- Holds a ball bearing's outer ring against its shoulder in a motor's front flange, so that it neither floats nor creeps.
- Datum: the bearing's rear face, rearward positive.
- Bearing: 52 mm outside. Its outer ring's face runs from 43 to 51 mm; inside that are seal and inner ring, which turns.
- Flange: its hub ends at -0.2, with four M3 threads on a 59 mm circle.
- A 27 mm shaft collar turns in the middle.
- Behind: winding insulators at +2.5 from radius 34.85 outward, resin at +3.3 inside that. Nothing may touch them.
- Load: up to 130 N of thrust toward the rear; springs outweigh it, pressing the bearing forward onto its shoulder with 175 N.
- Dry inside, about 100 °C; 5,000 a year.

Flat, round and wanted 5,000 times a year: I blank it from DC01 sheet, countersink it in a jig and plate it with zinc.

The bore is 46 mm, so the plate rests on the outer ring from 46 to 51 mm and stays off the seal and everything that turns. Because the hub ends 0.2 mm lower, the screws pull the plate onto the ring alone. That is the clamping force that stops creep.

Space behind is short. The plate is 2.28 mm thick, which leaves 1 mm to the resin. Its outside is 69 mm, so its edge stays 0.35 mm inside the insulators. Raised screw heads would hit the resin; the four holes are therefore countersunk to 5.9 mm for M3 heads. About 2 mm of metal remains outside each countersink.

The part in CadQuery (millimetres):

```python
"""Clamp plate. It presses the front bearing's outer ring on its shoulder, so that the ring neither floats nor creeps."""

import cadquery as cq

CLAMP_D = 69
CLAMP_BORE = 46
CLAMP_T = 2.28
CLAMP_CIRCLE = 59
CLAMP_SCREWS = 4
CLAMP_SINK = 5.9
M3_CLEAR = 3.4

result = (
    cq.Workplane("XY")
    .circle(CLAMP_D / 2)
    .circle(CLAMP_BORE / 2)
    .extrude(CLAMP_T)
    .faces(">Z")
    .workplane(origin=(0, 0, CLAMP_T))
    .polarArray(CLAMP_CIRCLE / 2, 0, 360, CLAMP_SCREWS)
    .cskHole(M3_CLEAR, CLAMP_SINK, 90)
)
```
